Between a robot's curved bumper band and the bar that rides on its guides, something must carry the push. That is this part.

Coordinates: x forward from the wheels' centre, y sideways, z up from the floor.
- Band: 2 mm thick, z 62 to 105. Its outer line runs from (289, ±218) through corners at (392, ±172) and (447, 0), rounded to 97 and 402 mm.
- Bar: rests at z 105, from x 278 to 365. It is 230 mm wide ahead of x 340 and 124 mm wide behind.
- The nose above starts at z 107, and the bumper slides back 37 mm beneath it.
- Load: 320 N backward, acting on the band at z 82.
- It must also keep the band's curve true.
- Seen from below, and from above where it stands out ahead of the nose, by 29 mm at the middle; indoors.
- 20 a year.

The push runs almost in the plane of the bumper's top, so a flat plate carries it best. It is laser cut from 2 mm 5052, the same alloy and thickness as the band, so the two weld evenly.

Its front edge follows the inside of the band through all three bends. The cut edge then serves as the gauge that holds the rolled band to shape during welding. The top lies flush with the band's edge at z 105, and the bar sits straight on it.

The load acts about 22 mm below the plate and bends it with 320 × 22 = 7 N m. Over the bar's 230 mm that is 46 MPa, which even weld-softened sheet stands.

The rear edge is straight, at x 310. That leaves 55 mm of the bar's depth lying on the plate for welds. The plate has no holes or folds, and is coated with the welded bumper.

CAD program (build123d, mm):

```python
"""Bumper plate. x and y are the robot's; z = 0 is the plate's underside, 103 mm above the floor."""

import math
from build123d import *

SHEET = 2  # thickness of plate and band
BASE_Y = 226
BUMPER_END, BUMPER_CORNER, BUMPER_APEX = (289, 218), (392, 172, 95), (447, 0, 400)
BUMPER_PLATE_X = 310
UP = (0, 0, 1)


def run(path, t, inset):
    """The edges of a bent strip at inset to the left of its path of corners (x, y) or (x, y, inner radius)."""
    points = [Vector(*corner[:2]) for corner in path]
    ways = [(b - a).normalized() for a, b in zip(points, points[1:])]
    left = lambda way: Vector(-way.Y, way.X)
    start, edges = points[0] + left(ways[0]) * inset, []
    for corner, point, u, v in zip(path[1:], points[1:], ways, ways[1:]):
        turn = math.atan2(u.cross(v).Z, u.dot(v))
        radius = math.copysign((corner[2] if len(corner) > 2 else t) + t * (turn > 0), turn)
        centre = point - u * radius * math.tan(turn / 2) + left(u) * radius
        arc = [centre - left(way) * (radius - inset) for way in (u, (u + v).normalized(), v)]
        edges += [Edge.make_line(start, arc[0]), Edge.make_three_point_arc(*arc)]
        start = arc[2]
    return [*edges, Edge.make_line(start, points[-1] + left(ways[-1]) * inset)]


def enclosed(path, t, inset=0, corners=()):
    """The area inside a bent strip, closed over further corners."""
    edges = run(path, t, inset)
    points = [edges[-1] @ 1, *(Vector(*corner) for corner in corners), edges[0] @ 0]
    return Face(Wire([*edges, *(Edge.make_line(a, b) for a, b in zip(points, points[1:]))]))


def prow(end, corner, apex):
    """Two flat cheeks, two rolled corners and a wide rolled front."""
    return [(end[0], -end[1]), (corner[0], -corner[1], corner[2]), apex, corner, end]


BUMPER = prow(BUMPER_END, BUMPER_CORNER, BUMPER_APEX)

with BuildPart() as plate:
    with BuildSketch():
        add(enclosed(BUMPER, SHEET, SHEET))
        with Locations((BUMPER_PLATE_X, 0)):
            Rectangle(100, 4 * BASE_Y, align=(Align.MAX, Align.CENTER), mode=Mode.SUBTRACT)
    extrude(amount=SHEET, dir=UP)

result = plate.part
```
